Background: two hand knobs, one on each side, clamp the tilting table of a bench sander.
Requirements, with heights measured outward from the knob's seat:
- It screws on a fixed M8 stud that reaches 12.9 mm past the seat, and bears on a steel washer of 16 mm outside diameter.
- By hand, without tools, it must clamp with 1,900 N, which takes about 3 Nm.
- A spring strip beside the stud stands 2.5 mm above the seat, from 18 mm off the axis outward. The knob must turn freely over it.
- It is loosened and tightened at every change of bevel, by dusty hands.
- 40,000 a year, two per machine.

Three newton metres by hand asks for a large grip, so the knob is 60 mm across with ten shallow scallops, 2.6 mm deep. It is PA6, moulded over a blind brass M8 insert. A plastic thread would wear under a clamp load of 1,900 N; the insert's own 16 mm flange bears on the washer, and its hexagon and groove hold it in the nylon. Its thread is 17.5 mm deep, so the stud never bottoms.

The grip starts 3.5 mm above the seat on a 17.5 mm neck, which leaves 1 mm over the spring strip. From below, the grip is cored to a ring round the neck, leaving a crown about 3 mm thick. This avoids a solid lump that would sink and cool slowly. The top is crowned, with a 14 mm dimple.

CAD program (CadQuery, mm):

```python
"""Lock knob."""

import math
import cadquery as cq

INSERT_THREAD, INSERT_FLANGE = 17.5, 1.5  # in the knobs


def tan(angle):
    return math.tan(math.radians(angle))


def outline(corners):
    """A polygon through (x, y, corner radius)."""
    points = [c[:2] for c in corners]
    sketch = cq.Sketch().polygon(points + points[:1])
    for x, y, radius in corners:
        if radius:
            nearest = cq.selectors.NearestToPointSelector((x, y, 0))
            sketch = sketch.reset().vertices(nearest).fillet(radius)
    return sketch.reset()


def turned(corners):
    """A half section (radius, z, corner radius) revolved about z."""
    section = outline([(*c, 0)[:3] for c in corners])
    return cq.Workplane("XZ").placeSketch(section).revolve(360, (0, 0, 0), (0, 1, 0))


def lobed(d, lobes, scallop, depth):
    return (
        cq.Sketch()
        .circle(d / 2)
        .parray(d / 2 + scallop - depth, 0, 360, lobes)
        .circle(scallop, mode="s")
        .reset()
        .vertices()
        .fillet(d / 25)
        .reset()
        .faces()
        .val()
        .outerWire()
    )


def knob(grip, d, neck, neck_h, height, crown, dimple, depth, foot=INSERT_FLANGE):
    """A lobed grip with a dimpled crown, cored from below, on a neck that starts at z = foot."""
    core = 0.46 * d - 2.2
    top = grip.scale(1 - 2 * (height - neck_h) * tan(1.5) / d)
    body = cq.Workplane(obj=cq.Solid.makeLoft([
        grip.moved(cq.Location(cq.Vector(0, 0, neck_h))),
        top.moved(cq.Location(cq.Vector(0, 0, height))),
    ]))
    body = body.cut(turned([
        (0, height - depth), (dimple / 2 - 1, height - depth, 0.8), (dimple / 2, height, 0.8),
        (d / 2 - 1.8, height - crown, 2), (d / 2 + 1, height - crown - 3),
        (d / 2 + 1, height + 1), (0, height + 1),
    ]))
    body = body.cut(turned([
        (neck / 2, neck_h), (core, neck_h),
        (core - 0.3, height - crown - 2.5), (neck / 2 + 0.3, height - 3.5),
    ]))
    neck_end = cq.Solid.makeCone(
        neck / 2, neck / 2 - (neck_h - foot) * tan(1), neck_h - foot,
        cq.Vector(0, 0, neck_h), cq.Vector(0, 0, -1),
    )
    return body.union(cq.Workplane(obj=neck_end))


def make_knob_insert():
    """Blind; its hexagon and groove hold it in the knob."""
    groove = cq.Workplane("XY", origin=(0, 0, 12)).circle(16 / 2).circle(9.4 / 2).extrude(3)
    return (
        cq.Workplane("XY")
        .polygon(6, 2 * 5 / math.cos(math.pi / 6))
        .extrude(INSERT_THREAD + 1)
        .cut(groove)
    )


def make_lock_knob():
    body = knob(lobed(60, 10, 9, 2.6), 60, 17.5, 3.5, 27, 6, 14, 5)
    return body.cut(make_knob_insert())


result = make_lock_knob()
```
